The generator on a mower deck is driven by a belt and slides on slots to tension it. An M8 screw pushes it back; this part holds the screw.

Measured forward from the generator's axis, on top of a 6 mm steel seat plate:
- The generator's 10 mm thick foot reaches 73 mm, and 85 mm when it is slid fully forward. At the screw's height its body reaches 7 mm less.
- The engine's casting begins at 141 mm.
- The screw lies fore and aft, 16 mm above the plate, and is locked by a nut on the engine side.

The screw pushes with up to 600 N. It is turned with a spanner from above, and must keep its setting under engine vibration. The part is never removed. 300 a year.

A small upright plate with a tapped hole is all the screw needs. I laser-cut it from 8 mm S235, drill and tap it M8, and weld it to the seat. Eight millimetres gives the thread one diameter of engagement and a firm face for the lock nut.

The screw's 600 N acts 16 mm above the weld and tries to fold the lug forward. The foot is 40 mm wide, so its section modulus is 40 × 8² / 6 = 427 mm³ and the stress is 9,600 / 427 = 22 MPa. Under endless vibration a fillet weld along each face stands a swing of about 35 MPa. The screw can only push, so even if its whole 600 N came and went, the swing would be 22 MPa.

Above the foot the sides taper in, and the top is rounded 12 mm over the screw's axis. That leaves 8 mm of metal above the thread and room for a spanner on the nut.

The model, in FreeCAD:

```python
"""Jack lug. Its screw pushes the generator back to tension the belt.

The origin is on the screw's axis, 16 above the seat plate; y is up and z points back to the generator.
z = 0 is the face toward the engine, 97 forward of the generator's axis."""

import FreeCAD as App
import Part
from FreeCAD import Vector

JACK_H = 16
JACK_T = 8
JACK_THREAD = 8

points = [(20, -JACK_H), (10, 12), (-10, 12), (-20, -JACK_H)]
outline = Part.makePolygon([Vector(x, y, 0) for x, y in points + points[:1]])
t = JACK_T

lug = Part.Face(outline).extrude(Vector(0, 0, t))
top_corners = [e for e in lug.Edges
               if abs(e.CenterOfMass.y - 12) < 1e-3 and abs(e.CenterOfMass.z - t / 2) < 1e-3]
lug = lug.makeFillet(8, top_corners)

hole = Part.makeCylinder(JACK_THREAD / 2, t + 2, Vector(0, 0, -1))

result = lug.cut(hole)
Part.show(result)
```
